Between a welding robot's forearm and its tilting head, this part carries both and houses the last two motors. From the tilt axis (x forward, y across), the 104 mm forearm tube ends at x = -312, with a 63 mm pilot bore, a 4 mm dowel at 47 mm radius, 180° from y, and M6 threads on a 73 mm circle at 10, 74, 106, 170, 230 and 310°. The tilt reducer (58 mm spigot, 70 mm flange, twelve M3 on 64 mm) seats at y = -45; the opposite bearing carrier (38 mm spigot, 54 mm flange, four M3 on 46 mm) at y = 50. The head swings ±130°; it is 84 mm across from 47 mm ahead of the axis, and behind that lies within y = -26 to 42. Two motors, 40 mm square and 94 long, drive belts at y = ±61.5. A torch cable, 22 mm across in its sheath, follows the forearm's axis. Where it leaves the forearm, a 42 mm seal holds its 25 mm guide tube and the motors' four 4.5 mm leads, whose plugs are 9 mm across. The tool load is 180 N, 186 mm ahead of the tilt axis. With covers the wrist may be 160 mm wide. Spatter, dust; 300 a year.

A fork, two motor rooms and a cable channel in one piece call for a cored casting. At 300 a year that means sand casting, in A356 because the wrist hangs at the end of the arm.

The body is 110 mm wide. Each motor nearly fills that width, so they lie across it one behind the other, 69 mm apart, above the cable. A 7 mm floor separates their pockets from the channel, which opens into an arch below, where the cable can bow out.

The fork is 88 mm wide inside. Its near arm stands back another 1.5 mm where the head's barrel swings past. The near seat's boss stands 7 mm into the fork, and the barrel passes nearly 4 mm outside its rim. Both tilt seats are bored in line from the near side, so that they share one axis.

At the tube the load makes 180 × 0.498 = 90 N m, about 0.8 kN on the worst M6 screw. The screws clamp a 14 mm bulkhead, and two access holes lead a driver to the upper pair. A 4 mm spigot centres the joint.

The model, in build123d:

```python
"""Wrist body."""

import math
from functools import cache
from typing import NamedTuple
from build123d import *

X, Y, Z = Vector(1, 0, 0), Vector(0, 1, 0), Vector(0, 0, 1)
CUT = Mode.SUBTRACT


def on_xz(y):
    return Plane.XZ.offset(-y)


def on_yz(x):
    return Plane.YZ.offset(x)


def facing(origin, out, across=None):
    """A frame at origin with its z along out and its x along across."""
    return Location(Plane(origin, across or (Y if abs(out.X) > 0.9 else X), out))


def along_x(y=0, z=0):
    return facing((0, y, z), X)


def along_y(x=0, z=0):
    return facing((x, 0, z), Y)


def polar(radius, angle, centre=(0, 0)):
    return centre[0] + radius * math.cos(math.radians(angle)), centre[1] + radius * math.sin(math.radians(angle))


def ring(pcd, count, first=0):
    return [polar(pcd / 2, first + 360 * k / count) for k in range(count)]


def oblong(u0, u1, v0, v1, radius=0):
    return [(u0, v0, radius), (u1, v0, radius), (u1, v1, radius), (u0, v1, radius)]


def bow(radius, start, end, centre=(0, 0), count=2):
    """Rounded corners that together make one arc from the angle start to the angle end."""
    step = (end - start) / count
    return [(*polar(radius / math.cos(math.radians(step / 2)), start + step * (k + 0.5), centre), radius) for k in range(count)]


def tangent(radius, angle, length, centre=(0, 0)):
    """The point that lies length along the tangent of a circle, counter-clockwise."""
    return polar(length, angle + 90, polar(radius, angle, centre))


class Holes(NamedTuple):
    """A pattern of holes: spots on a face whose z points out of the metal. A depth is the thread's where they are tapped."""
    face: Location
    spots: list
    d: float
    depth: float
    through: bool = False
    pitch: float = 0

    def at(self, lift=0):
        return [self.face * Pos(u, v, lift) for u, v in self.spots]

    @property
    def lead(self):
        return self.pitch or PITCH[self.d]

    @property
    def core(self):
        return math.ceil(round((self.d - self.lead) * 10, 3)) / 10


def holes_xz(y, out, spots, *sizes, **more):
    """Holes at (x, z) spots in a face that looks along +y (out = 1) or -y (out = -1)."""
    return Holes(facing((0, y, 0), Y * out), [(x, -out * z) for x, z in spots], *sizes, **more)


def holes_yz(x, out, spots, *sizes, **more):
    """Holes at (y, z) spots in a face that looks along +x (out = 1) or -x (out = -1)."""
    return Holes(facing((x, 0, 0), X * out), [(y, out * z) for y, z in spots], *sizes, **more)


def back(frame, z=0):
    """The frame turned over about its x, at its own height z."""
    return frame * Pos(0, 0, z) * Rot(180, 0, 0)


PITCH = {3: 0.5, 4: 0.7, 5: 0.8, 6: 1.0, 8: 1.25, 10: 1.5, 12: 1.75, 14: 2.0}  # ISO 261
CLEARANCE = {3: 3.4, 4: 4.5, 5: 5.5, 6: 6.6, 8: 9, 10: 11, 14: 15.5}  # ISO 273
DRAFT = math.tan(math.radians(1.1))
LEAD_IN = 0.5
WRIST_ZERO_PIN = 4
FOREARM_LENGTH = 750
FLOOR = Location()


class Wave(NamedTuple):
    """A strain-wave unit with its crossed-roller bearing. z = 0 is the seat of its flange and the output looks to +z."""
    size: int
    ratio: int
    grams: int
    flange: tuple  # diameter, from, to
    spigot: tuple  # diameter, from, to
    output: tuple  # diameter, face
    shaft: tuple  # outside, bore, end of the input
    case_pcd: float
    case_screw: tuple
    out_pcd: float
    out_screws: int
    out_screw: tuple
    dowel: tuple  # radius, angle, length


WAVE_J5 = Wave(20, 100, 650, (70, -7, 0), (58, 0, 18), (50, 22), (8, 0, -21), 64, (3, 14), 25, 8, (5, 14), (21, 0, 12))
WAVE_CASE_SCREWS = 12


def wave_case_spots(wave):
    return ring(wave.case_pcd, WAVE_CASE_SCREWS, 180 / WAVE_CASE_SCREWS)


HUB_FLANGE_X = (264, 274)
TUBE_PLAY = 0.07
TUBE_END = 438
TUBE_PILOT = 63
TUBE_PCD = 94
WRIST_SPOTS = [polar(36.5, a) for a in (10, 74, 106, 170, 230, 310)]  # where a driver reaches them
CLOCK_PIN, CLOCK_SPOT = (4, 12), [(-TUBE_PCD / 2, 0)]
HUB_PIN_HOLE = Holes(Pos(0, 0, HUB_FLANGE_X[1]), CLOCK_SPOT, CLOCK_PIN[0], CLOCK_PIN[1] / 2 + 1)
COLLAR_X, COLLAR_R, BULKHEAD_X, SHELL_R, CHANNEL_R = (TUBE_END - FOREARM_LENGTH, -290), 54, -298, 50, 43
WRIST_SIDE, FORK_IN, FORK_X, J5_BOSS_R, J5_BOSS_IN, CHANNEL_ROOF = 55, 44, -138, {-1: 43, 1: 36}, -37, 15
WRIST_OUTLINE = {side: [(-293, 7, 8), (-183, 10, 60), (*tangent(r, -140, -9), 12), *bow(r, -140, 110, count=3),
                        (*tangent(r, 110, 8), 14), (-162, 77, 150), (-277, 75, 8), (-293, 57, 8)]
                 for side, r in J5_BOSS_R.items()}  # -1 is the near side, 1 the far one
ARCH = [(-283, -80), (-283, -54, 8), (-254, -33, 80), (-175, -15, 300), (-95, -15, 200), (-34, -33), (-34, -80)]
SHELL_HEM = 16  # the shell would run out to a feather edge below this
FORK_LUG = oblong(-4, 4, J5_BOSS_R[1] - 4, J5_BOSS_R[1] + 3, 1.5)  # on top of the far boss
FORK_RING = [(27.5, FORK_IN - 0.5), (31.5, FORK_IN - 0.5), (29.5, FORK_IN + 1.2, 1)]  # the ring in its inner face: (radius, y)
FORK_RELIEF, FORK_RELIEF_DEPTH = [(*polar(r, angle), 4) for r, angle in ((36, 100), (100, 110), (100, 148), (36, 160))], 1.5
J5_MOTOR_X, J6_MOTOR_X, WRIST_MOTOR_Z, WRIST_MOTOR_Y = -251, -182, 45, 41
MOTOR_POCKET = (-22, 33, 23)
WRIST_PLATE_SCREWS = (-28, 39)
WRIST_PLATE = [(-36, -9, 5), (-22, -21, 5), (22, -21, 5), (46, -9, 5), (46, 9, 5), (22, 21, 5), (-22, 21, 5), (-36, 9, 5)]
WRIST_TRAVEL = (-1, 2.5)  # of a motor: back to tighten its belt, forward to take it off
RECESS_BOSS, RECESS_BOSS_IN = oblong(FORK_X - 6, FORK_X + 10, 27, 63, 5), 35  # inside the far fork arm, behind the J6 plate's seat
ROOF_BEVEL = [(FORK_X - 26, CHANNEL_ROOF - 0.5), (FORK_X + 2, CHANNEL_ROOF - 2), (FORK_X + 2, CHANNEL_ROOF + 11),
              (FORK_X - 13, CHANNEL_ROOF, 35)]  # where the torch cable bows up
SCREW_WINDOW = oblong(-18, 18, 26, 43, 5)  # between the motor pockets and on to the bulkhead, for the upper two screws
WRIST_MOTORS = ((J5_MOTOR_X, -1), (J6_MOTOR_X, 1))
WRIST_PLATE_TAPS = [holes_xz(side * WRIST_MOTOR_Y, side, [(x + u, WRIST_MOTOR_Z) for u in WRIST_PLATE_SCREWS], 4, 9) for x, side in WRIST_MOTORS]
WRIST_LEAD_HOLES = Holes(back(FLOOR, CHANNEL_ROOF), [(x + 20, 18 * side) for x, side in WRIST_MOTORS], 20, 9, True)  # wide enough for the plugs
WRIST_SCREWS = holes_yz(COLLAR_X[0], -1, WRIST_SPOTS, CLEARANCE[6], BULKHEAD_X - COLLAR_X[0], True)
WRIST_PIN_HOLE = holes_yz(COLLAR_X[0], -1, CLOCK_SPOT, HUB_PIN_HOLE.d, HUB_PIN_HOLE.depth)
WRIST_SPIGOT = 4
BULKHEAD_HOLE = holes_yz(COLLAR_X[0] - WRIST_SPIGOT, -1, [(0, 0)], 42, BULKHEAD_X - COLLAR_X[0] + WRIST_SPIGOT + 0.5)
ACCESS_HOLES = holes_yz(FORK_X, 1, WRIST_SPOTS[1:3], 12, 16, True)
COVER_SPOTS = {side: [(-280, 11), (-125, low), polar(r - 4, -86), polar(r - 4, 66), (-112, high), (-274, 71)]
               for (side, r), low, high in zip(J5_BOSS_R.items(), (2, 3.5), (59, 56.5))}
WRIST_COVER_TAPS = [holes_xz(side * WRIST_SIDE, side, spots, 3, 8) for side, spots in COVER_SPOTS.items()]
J5_SEAT = facing((0, -45, 0), Y)
J5_CASE_TAPS = Holes(back(J5_SEAT), wave_case_spots(WAVE_J5), WAVE_J5.case_screw[0], J5_BOSS_IN - J5_SEAT.position.Y, True)
J5_ZERO_AT = polar(32, 25)
FORK_ZERO_HOLE = holes_xz(WRIST_SIDE, 1, [J5_ZERO_AT], WRIST_ZERO_PIN, WRIST_SIDE - FORK_IN, True)  # the far gasket closes it
CARTRIDGE_Y = (38, 43, 50, 54)
CARTRIDGE_D = 38
CARTRIDGE_FLANGE = 54
CARTRIDGE_PCD = 46
CARTRIDGE_TAPS = holes_xz(CARTRIDGE_Y[2], 1, ring(CARTRIDGE_PCD, 4, 45), 3, CARTRIDGE_Y[2] - FORK_IN, True)


def grown(corners, by):
    """The corners (u, v, radius) of an outline that lies by further out."""
    points = [Vector(c[0], c[1]) for c in corners]
    turn = math.copysign(1, sum(a.cross(b).Z for a, b in zip(points, points[1:] + points[:1])))
    moved = []
    for k, corner in enumerate(corners):
        a, b = (points[k] - points[k - 1]).normalized(), (points[(k + 1) % len(points)] - points[k]).normalized()
        point = points[k] + (a + b).cross(Z) * (turn * by / (1 + a.dot(b)))
        radius = corner[2] if len(corner) > 2 else 0
        moved.append((point.X, point.Y, radius and max(radius + by * math.copysign(1, a.cross(b).Z * turn), min(radius, 0.5))))
    return moved


def outline(corners, plane=Plane.XY, grow=0):
    """A sketch through corners (u, v) or (u, v, radius)."""
    corners, runs = grown(corners, grow), []
    points = [Vector(c[:2]) for c in corners]
    for k, (point, corner) in enumerate(zip(points, corners)):
        a, b = (points[k - 1] - point).normalized(), (points[(k + 1) % len(points)] - point).normalized()
        half, radius = math.radians(a.get_angle(b)) / 2, corner[2]
        reach = radius / math.tan(half)
        runs.append([point + a * reach, point + (a + b).normalized() * (radius / math.sin(half) - radius), point + b * reach] if radius else [point])
    with BuildSketch(plane) as sketch:
        with BuildLine():
            for before, run in zip(runs[-1:] + runs, runs):
                if (run[0] - before[-1]).length > 1e-5:
                    Line(before[-1], run[0])
                if len(run) > 1:
                    ThreePointArc(*run)
        make_face()
    return sketch.sketch


def prism(corners, on, start, end, mode=Mode.ADD):
    """Extrudes an outline between two parallel planes."""
    way = on(end).origin - on(start).origin
    extrude(outline(corners, on(start)), way.length, way.normalized(), mode=mode)


def drafted(corners, on, start, end, parting=0, edges=(0, 0), grow=0, mode=Mode.ADD):
    """A cast pad between two planes, at its size at start and widest toward the parting, with rounded ends."""
    stations = [start, parting, end] if (start - parting) * (end - parting) < 0 else [start, end]
    with BuildPart() as pad:
        loft([outline(corners, on(s), grow + DRAFT * (abs(start - parting) - abs(s - parting))) for s in stations], ruled=True)
        for station, radius in zip((start, end), edges):
            if radius:
                plane = on(station)
                fillet([e for e in pad.edges() if abs((e.center() - plane.origin).dot(plane.z_dir)) < 1e-4], radius)
    add(pad.part, mode=mode)


def turned(profile, frame=FLOOR, mode=Mode.ADD):
    """Revolves a profile of (radius, station) corners about the z of a frame."""
    axis = Plane(frame)
    revolve(outline(profile, Plane(axis.origin, axis.x_dir, -axis.y_dir)), Axis(axis.origin, axis.z_dir), mode=mode)


def barrel(radius, start, end, frame=FLOOR, mode=Mode.ADD):
    with Locations(frame * Pos(0, 0, (start + end) / 2)):
        Cylinder(radius, abs(end - start), mode=mode)


def seat(d, mouth, bottom, frame=FLOOR, lead_in=LEAD_IN):
    """Cuts a bore with a lead-in at its mouth."""
    way = math.copysign(lead_in, bottom - mouth)
    turned([(0, mouth - way), (d / 2 + 2 * lead_in, mouth - way), (d / 2, mouth + way), (d / 2, bottom), (0, bottom)], frame, CUT)


def drilled(holes, d=None, depth=None, above=1):
    """Cuts the holes, or a counterbore of another diameter and depth over them."""
    depth = depth or holes.depth
    with Locations(holes.at(-depth)):
        Cylinder((d or holes.d) / 2, depth + above, align=(Align.CENTER, Align.CENTER, Align.MIN), mode=CUT)


def tapped(holes):
    """Cuts threads; a blind one is drilled three pitches deeper."""
    drilled(holes)
    if not holes.through:
        drilled(holes, holes.core, holes.depth + 3 * holes.lead)


@cache
def wrist_body(stock=0):
    rear = COLLAR_X[0] - WRIST_SPIGOT - stock
    with BuildPart() as body:
        turned([(0, rear - 2), (COLLAR_R, rear - 2), (COLLAR_R, COLLAR_X[1] + 1, 1), (SHELL_R, COLLAR_X[1] + 2, 1.5), (SHELL_R, -40), (0, -25)], along_x())
        drafted(oblong(rear, 50, -70, 70), on_xz, -60, 60, mode=Mode.INTERSECT)
        for side, corners in WRIST_OUTLINE.items():
            drafted(corners, on_xz, side * (WRIST_SIDE + stock), 0)
        drafted(FORK_LUG, on_xz, WRIST_SIDE - 2, 0)
    return body.part


def motor_pocket(x):
    rear, front, half = MOTOR_POCKET
    return oblong(x + rear, x + front, WRIST_MOTOR_Z - half, WRIST_MOTOR_Z + half - 1, 4)


@cache
def wrist_rooms(stock=0):
    """The arch with the fork and the torch cable's channel; the motor pockets."""
    boss = J5_BOSS_R[-1]
    with BuildPart() as channel:
        barrel(CHANNEL_R, BULKHEAD_X, FORK_X + 5, along_x())
        prism(oblong(-310, 0, CHANNEL_ROOF, 60), on_xz, -60, 60, CUT)
    with BuildPart() as hem:
        prism(oblong(FORK_X, -30, -60, -SHELL_HEM), on_xz, -SHELL_R - 2, SHELL_R + 2)
        for side, corners in WRIST_OUTLINE.items():
            drafted(corners, on_xz, side * (WRIST_SIDE + stock), 0, mode=CUT)
    with BuildPart() as fork:
        drafted(oblong(FORK_X, 70, -70, 95, 6), on_xz, -FORK_IN, FORK_IN, grow=-DRAFT * FORK_IN)
        drafted(FORK_RELIEF, on_xz, -FORK_IN - FORK_RELIEF_DEPTH, 0)
        turned([(0, -60), (boss + 1.5, -60), (boss + 1.5, -FORK_IN - 1), (boss - 0.5, J5_BOSS_IN, 2), (0, J5_BOSS_IN)], along_y(), CUT)
        prism(RECESS_BOSS, on_xz, RECESS_BOSS_IN, WRIST_SIDE, CUT)
        add([channel.part, hem.part])
        prism(ROOF_BEVEL, on_xz, -25, 25)
        turned(FORK_RING, along_y())
        drafted(ARCH, on_xz, -62, 62, grow=-0.7)
        barrel(WAVE_J5.spigot[0] / 2 - 3, -75, 0, along_y())
        barrel(CARTRIDGE_D / 2 - 3, 0, 75, along_y())
    with BuildPart() as pockets:
        for x, _ in WRIST_MOTORS:
            prism(motor_pocket(x), on_xz, -75, 75)
        prism(SCREW_WINDOW, on_yz, BULKHEAD_X, J6_MOTOR_X)
    return fork.part, pockets.part


def wrist_recess(x):
    """The milled seat of a motor plate, with room to slide."""
    return grown([(x + u + WRIST_TRAVEL[u > 0], WRIST_MOTOR_Z + v, radius) for u, v, radius in WRIST_PLATE], 0.5)


with BuildPart() as wrist:
    add(wrist_body())
    for room in wrist_rooms():
        add(room, mode=CUT)
    spigot, end = (TUBE_PILOT - TUBE_PLAY) / 2, COLLAR_X[0] - WRIST_SPIGOT
    turned([(0, end - 5), (60, end - 5), (60, COLLAR_X[0]), (spigot, COLLAR_X[0]), (spigot, end + LEAD_IN), (spigot - LEAD_IN, end), (0, end)],
           along_x(), CUT)
    seat(BULKHEAD_HOLE.d, 0, -BULKHEAD_HOLE.depth, BULKHEAD_HOLE.face)
    barrel(WAVE_J5.flange[0] / 2 + 0.3, -WRIST_SIDE - 1, J5_SEAT.position.Y, along_y(), CUT)
    seat(WAVE_J5.spigot[0], 0, 15, J5_SEAT)
    barrel(CARTRIDGE_FLANGE / 2 + 0.5, CARTRIDGE_Y[2], WRIST_SIDE + 1, along_y(), CUT)
    seat(CARTRIDGE_D, CARTRIDGE_Y[2], FORK_IN - 2, along_y())
    for x, side in WRIST_MOTORS:
        prism(wrist_recess(x), on_xz, side * WRIST_MOTOR_Y, side * (WRIST_SIDE + 1), CUT)
    for holes in (WRIST_SCREWS, WRIST_PIN_HOLE, ACCESS_HOLES, WRIST_LEAD_HOLES, FORK_ZERO_HOLE):
        drilled(holes)
    for holes in (J5_CASE_TAPS, CARTRIDGE_TAPS, *WRIST_PLATE_TAPS, *WRIST_COVER_TAPS):
        tapped(holes)

result = wrist.part
```
